Two 6001 bearings are pressed onto a drone motor's 12 mm shaft, and this part keeps their inner rings apart while turning with them at up to 4,300 rpm. Measured up from the motor's mounting face, the lower ring ends at 11 mm and the upper begins at 30 mm; both rings are 17.1 mm across outside, with seals beyond that which must not be touched. It carries the pressing force at assembly and, if the upper bearing takes the lift, up to 188 N in flight; damp air reaches it, and 4,000 are needed a year.

The gap sets the length: 30 - 11 = 19 mm. If the spacer were short, pressing would load the balls sideways; if long, the upper bearing would stand out of its seat. So I part it off slightly long and face it to length in a second set-up.

The outside is 16 mm, which keeps it 0.5 mm inside the edge of the inner rings and away from the seals. The bore is 12.1 mm, so it slides over the shaft and finds its place between the rings without a press fit of its own.

That leaves 86 mm² of end face. Even the whole lift would make only about 2 MPa on it, so pressing is the greater load and strength doesn't choose the material. I take 303 stainless because it turns cleanly from bar and doesn't rust beside the bearings.

The part in FreeCAD (millimetres):

```python
"""Bearing spacer. z = 0 is its lower end, 11 mm above the motor's mounting face."""

import FreeCAD as App
import Part
from FreeCAD import Vector

BASE_FLOOR = 3
TOWER_H = 38
BEARING_W = 8
BEARINGS_Z = (BASE_FLOOR, TOWER_H - BEARING_W)
SPACER_D, SPACER_BORE, SPACER_L = 16, 12.1, BEARINGS_Z[1] - BEARINGS_Z[0] - BEARING_W  # between the inner rings

spacer = Part.makeCylinder(SPACER_D / 2, SPACER_L)
bore = Part.makeCylinder(SPACER_BORE / 2, SPACER_L + 2, Vector(0, 0, -1))

result = spacer.cut(bore)
Part.show(result)
```
